- Carries both antennas at the tail of a small quadcopter.
- Datum: midway between the rear posts, on the upper face of the 1.5 mm top plate. M3 screws at x = ±11 mm clamp the part down.
- Between the posts the plate has a notch at least 13 mm wide, open astern.
- Video antenna: 3.53 mm stem, cap 14 mm across with its middle 37 mm from the stem's lower end. It should stand upright when the craft flies 40 degrees nose down. Its lead ends in a plug with a 3 mm collar, which enters a jack 13.5 mm ahead and 3.9 mm below, facing astern.
- Control antenna: a 56 mm rod across the craft, with a soft sleeve 2.6 mm thick and 26 mm long and a 4 x 7.4 mm block at its middle, centred 0.9 mm aft of the rod. It must come out by hand.
- Roll-over: 20 N on the middle of the video antenna's cap.
- Changed on the field with a hand key.
- 300 a year. Elastic plastics are not available.

Rubber would fold under a roll-over; PA12 has to bear it, so the mast is shaped for bending.

- It leans 40 degrees aft and is 5.8 mm outside, flaring toward 8 mm at the root. At the top of the flare, 25.4 mm below the cap's middle, 20 N gives 508 / 15.5 = 33 MPa, against roughly 45 MPa. That is close enough to need a test.
- A 2.2 mm plate sits under the two screws. A keel 12.4 mm wide and 1.5 mm deep drops between the top plate's ears and stiffens the root.
- The mast's bore has two sets of short ribs, reamed to 3.5 mm. They grip the stem, yet let the 3 mm plug through first.
- Two clips hold the control antenna's sleeve on either side of its middle block. Nylon jaws hardly spring, so the slit is 2.3 mm for a 2.6 mm soft sleeve, with a 30 degree lead-in on each side.

It is sintered as it stands on the craft.

The model, in FreeCAD:

```python
"""Antenna bridge. Carries the video antenna in its leaning mast and the control antenna in two slit clips.

Drawn where it stands on the craft: the brief's datum is at (0, 28.5, 46.5), the nose points to -y, and z is up."""

import math
import FreeCAD as App
import Part
from FreeCAD import Vector

DECK = 10
M3_CLEAR = 3.2
POST_L = 35
FRONT_POST = (11.4, -23.6)
REAR_POST = (11, 28.5)
TOP_Z = DECK + POST_L
TOP_T = 1.5
ROOF = TOP_Z + TOP_T
GRIP, BORE_RELIEF, BORE_CHAMFER = 0.04, 0.34, 0.3  # the clips' bore is this much under the control antenna's sleeve; the mast's bore is this much wider than its reamed ribs
REAM_STOCK = 0.25  # the ribs are drawn as sintered, with this much on the diameter for the reamer
RIBS = 3
RIB_ARC = 20
RIB_L = 1.5
RIB_RAMP = 0.6
BRIDGE_T = 2.2
BRIDGE_HALF, BRIDGE_FRONT, BRIDGE_BACK = 14.5, 24.2, 37.5
BRIDGE_NOTCH = (6, 35.4)
MAST_Y, MAST_LEAN = 29.2, 40
MAST_D, MAST_L = 5.8, 15.1
ROOT_D, ROOT_FROM, ROOT_TO = 8, -3, 6.2  # along the mast
ROOT_BLEND = 0.6
KEEL = (12.4, 9.4, 1.5)
MAST_BORE, STEM_BELOW = 3.5, 5.5
MAST_RIBS, MAST_RIB_L = (7.5, 13.5), 1  # they hold the stem with 25 N, and let it slide in under a harder knock
CLIP_D, CLIP_SLIT = 5.6, 2.3  # nylon jaws hardly spring, so the slit is only a little under the antenna's soft sleeve
CLIP_LEAD, CLIP_FLARE = 1, 30  # the slit's lead-in: its depth, and its angle a side
DIPOLE_Y, DIPOLE_Z = 36.3, 50.4
DIPOLE_SLEEVE = (2.6, 26)
POSTS = [(s * x, y) for x, y in (FRONT_POST, REAR_POST) for s in (-1, 1)]
MAST = App.Placement(Vector(0, MAST_Y, ROOF + BRIDGE_T), App.Rotation(Vector(1, 0, 0), -MAST_LEAN))


def outline(corners):
    """A face in the XY plane from corners (x, y, radius)."""
    points = [Vector(x, y, 0) for x, y, _ in corners]
    arcs = []
    for i, (_, _, radius) in enumerate(corners):
        corner = points[i]
        back = (points[i - 1] - corner).normalize()
        ahead = (points[(i + 1) % len(points)] - corner).normalize()
        half = back.getAngle(ahead) / 2
        reach = radius / math.tan(half)
        middle = corner + (back + ahead).normalize() * (radius / math.sin(half) - radius)
        arcs.append((corner + back * reach, middle, corner + ahead * reach))
    edges = []
    for i, arc in enumerate(arcs):
        edges.append(Part.LineSegment(arcs[i - 1][2], arc[0]).toShape())
        edges.append(Part.Arc(*arc).toShape())
    return Part.Face(Part.Wire(edges))


def both_sides(corners):
    """The corners of one side, followed by their mirror images."""
    return corners + [(-x, y, r) for x, y, r in reversed(corners)]


def polygon(points):
    """A flat face from its corner points."""
    return Part.Face(Part.makePolygon(points + points[:1]))


def half_section(points):
    """The section (radius, z) of a round piece, in the XZ plane."""
    return polygon([Vector(r, 0, z) for r, z in points])


def grip_bore(d, low, high, bands, rib_length=RIB_L):
    """The room inside a sleeve, from z low to high: a loose bore with chamfered mouths, less a set of ramped ribs at each height in bands, which are reamed to d."""
    r, land, half = (d + BORE_RELIEF) / 2, (d - REAM_STOCK) / 2, rib_length / 2
    origin, axis = Vector(0, 0, 0), Vector(0, 0, 1)
    rib = half_section([(land, -half), (land, half), (r, half + RIB_RAMP), (r + 0.1, 0), (r, -half - RIB_RAMP)]).revolve(origin, axis, RIB_ARC)
    bore = half_section([(0, low), (r + BORE_CHAMFER, low), (r, low + BORE_CHAMFER), (r, high - BORE_CHAMFER), (r + BORE_CHAMFER, high), (0, high)]).revolve(origin, axis, 360)
    ribs = []
    for z in bands:
        for i in range(RIBS):
            ribs.append(rib.translated(Vector(0, 0, z)).rotated(origin, axis, 90 - RIB_ARC / 2 + i * 360 / RIBS))
    return bore.cut(ribs)


plan = both_sides([(4, BRIDGE_FRONT + 0.5, 12), (BRIDGE_HALF, BRIDGE_FRONT - 0.5, 2.5), (BRIDGE_HALF, BRIDGE_BACK, 0.8), (BRIDGE_NOTCH[0], BRIDGE_BACK, 0.8), (*BRIDGE_NOTCH, 1)])
lip, throat, mouth = CLIP_D / 2, CLIP_SLIT / 2, CLIP_SLIT / 2 + CLIP_LEAD * math.tan(math.radians(CLIP_FLARE))
top = ROOF + BRIDGE_T

# Mast, drawn upright, then leaned and trimmed inside the bridge
root = Part.makeLoft([
    Part.Wire(Part.makeCircle(ROOT_D / 2, Vector(0, (ROOT_D - MAST_D) / 2, ROOT_FROM))),
    Part.Wire(Part.makeCircle(MAST_D / 2, Vector(0, 0, ROOT_TO))),
], True)
mast = root.fuse(Part.makeCylinder(MAST_D / 2, MAST_L - ROOT_TO, Vector(0, 0, ROOT_TO))).removeSplitter()
mast = mast.transformed(MAST.toMatrix())
mast = mast.common(Part.makeBox(30, 30, 30, Vector(-15, 20, ROOF + BRIDGE_T / 2)))

# Bridge plate and keel
bridge = outline(plan).translated(Vector(0, 0, ROOF)).extrude(Vector(0, 0, BRIDGE_T))
bridge = bridge.makeFillet(0.4, [e for e in bridge.Edges if e.BoundBox.ZMin > top - 0.01])
keel = outline(both_sides([(KEEL[0] / 2, BRIDGE_NOTCH[1] - KEEL[1], 1), (KEEL[0] / 2, BRIDGE_NOTCH[1], 1)]))
keel = keel.translated(Vector(0, 0, ROOF)).extrude(Vector(0, 0, -KEEL[2]))
bridge = bridge.fuse(keel).removeSplitter()

# The mast's foot is the only edge on the top face that is centred near the mast
bridge = bridge.fuse(mast).removeSplitter()
foot = [e for e in bridge.Edges
        if abs(e.CenterOfMass.z - top) < 0.01 and e.CenterOfMass.distanceToPoint(MAST.Base) < 3]
bridge = bridge.makeFillet(ROOT_BLEND, foot)

# Clips
clip_l = BRIDGE_HALF - BRIDGE_NOTCH[0]
clips = []
for x in (BRIDGE_NOTCH[0], -BRIDGE_HALF):
    barrel = Part.makeCylinder(CLIP_D / 2, clip_l, Vector(x, DIPOLE_Y, DIPOLE_Z), Vector(1, 0, 0))
    foot_face = polygon([
        Vector(x, DIPOLE_Y - 2.6, ROOF),
        Vector(x, BRIDGE_BACK + 0.4, ROOF),
        Vector(x, DIPOLE_Y + 2.6, DIPOLE_Z - 1),
        Vector(x, DIPOLE_Y - 2.6, DIPOLE_Z - 1),
    ])
    clips.append(barrel.fuse(foot_face.extrude(Vector(clip_l, 0, 0))).removeSplitter())
for clip in clips:
    bridge = bridge.fuse(clip).removeSplitter()

# Clip bore and slit
sleeve = Part.makeCylinder((DIPOLE_SLEEVE[0] - GRIP) / 2, 2 * BRIDGE_HALF, Vector(-BRIDGE_HALF, DIPOLE_Y, DIPOLE_Z), Vector(1, 0, 0))
slit = polygon([Vector(-BRIDGE_HALF, DIPOLE_Y + y, DIPOLE_Z + z) for y, z in (
    (0, -throat), (lip - CLIP_LEAD, -throat), (lip, -mouth), (CLIP_D, -mouth),
    (CLIP_D, mouth), (lip, mouth), (lip - CLIP_LEAD, throat), (0, throat),
)]).extrude(Vector(2 * BRIDGE_HALF, 0, 0))
bridge = bridge.cut(sleeve.fuse(slit))

# Mast bore and screw holes
bore = grip_bore(MAST_BORE, -2 * STEM_BELOW, MAST_L, MAST_RIBS, MAST_RIB_L)
bridge = bridge.cut(bore.transformed(MAST.toMatrix()))
for x, y in POSTS[2:]:
    bridge = bridge.cut(Part.makeCylinder(M3_CLEAR / 2, top, Vector(x, y, 0)))

result = bridge.removeSplitter()
Part.show(result)
```
